- Fixed stub on which one wheel of a tracked robot turns. Four to a chassis, 8,000 a year.
- Datum: outer face of the side plate, distances outward.
- Plate: 3 mm thick. An M4 screw comes through it from inboard and reaches up to 7 mm past the face. On two of the four the screw is loosened to set the track's tension, and the axle must not turn with it.
- Wheel: two flanged ball bearings, bore 4 mm, inner rings 5.2 mm outside, flanges 8.2 mm. They measure 22 mm over their outer faces, and the first starts at 16 mm. Three screw heads on the wheel's inner face circle the axle from 13.6 mm outward and come within 5.25 mm of its axis.
- There is no sleeve between the inner rings, so they must not be clamped together; end play up to 0.5 mm is fine.
- Load: up to 52 N at the wheel's middle, 27 mm out, from weight and track pull together.
- A bracket passes 8.4 mm above the axis.

The load tips the axle against the plate, so its foot should be broad. I turn it from 9.53 mm bar in 303 stainless steel, which machines freely and needs no coating.

The full diameter runs almost to the wheel, inside the circling screw heads with nearly 0.5 mm to spare. A collar 5 mm across and 0.5 mm long follows, so that only the bearing's inner ring is touched and the flange turns clear. The journal is 3.98 mm. At its root the stress is at most 52 N x 11 mm / 6.2 mm³ = 92 MPa.

The journal is 22.4 mm long for 22 mm of wheel. An M2 screw and washer come tight on its end and leave 0.4 mm of play, so the screw's force never passes through the balls.

Two flats, 7.9 mm across, let an 8 mm spanner hold the axle while the M4 screw is turned. The M4 thread is 9 mm deep, the M2 thread 4.4 mm, both blind.

The part in CadQuery (millimetres):

```python
"""Axle."""

import cadquery as cq

DISC_T = 1.9
SPACER_L = 17
FLANGE_T = 0.6
AXLE_D, COLLAR_D, COLLAR_L, JOURNAL_D, END_PLAY = 9.53, 5, 0.5, 3.98, 0.4  # from 3/8 inch bar
AXLE_EDGE, AXLE_TAP, AXLE_DRILL, TIP_TAP, TIP_DRILL = 0.2, 9, 11.5, 4.4, 6
AXLE_AF, AXLE_FLATS_L = 7.9, 7  # an 8 mm spanner holds the axle while its screws are turned
SHEET = 3.04
PLATE_X = 35
WHEEL_X = 54.6
PLATE_OUT = PLATE_X + SHEET
WHEEL_W = SPACER_L + 2 * DISC_T
SHOULDER_L = WHEEL_X - FLANGE_T - PLATE_OUT
AXLE_L = SHOULDER_L + WHEEL_W + 2 * FLANGE_T + END_PLAY

flats = (
    cq.Workplane("XY")
    .rarray(1, AXLE_AF + 2, 1, 2)
    .rect(AXLE_D, 2)
    .extrude(AXLE_FLATS_L)
)

axle = (
    cq.Workplane("XY")
    .circle(AXLE_D / 2)
    .extrude(SHOULDER_L - COLLAR_L)
    .faces(">Z")
    .workplane()
    .circle(COLLAR_D / 2)
    .extrude(COLLAR_L)
    .faces(">Z")
    .workplane()
    .circle(JOURNAL_D / 2)
    .extrude(AXLE_L - SHOULDER_L)
    .faces("<Z or >Z")
    .edges()
    .chamfer(AXLE_EDGE)
    .cut(flats)
)

axle = axle.faces("<Z").workplane().hole(4, AXLE_TAP)  # M4
axle = axle.faces("<Z").workplane().hole(3.3, AXLE_DRILL)
axle = axle.faces(">Z").workplane().hole(2, TIP_TAP)  # M2
axle = axle.faces(">Z").workplane().hole(1.6, TIP_DRILL)

result = axle
```
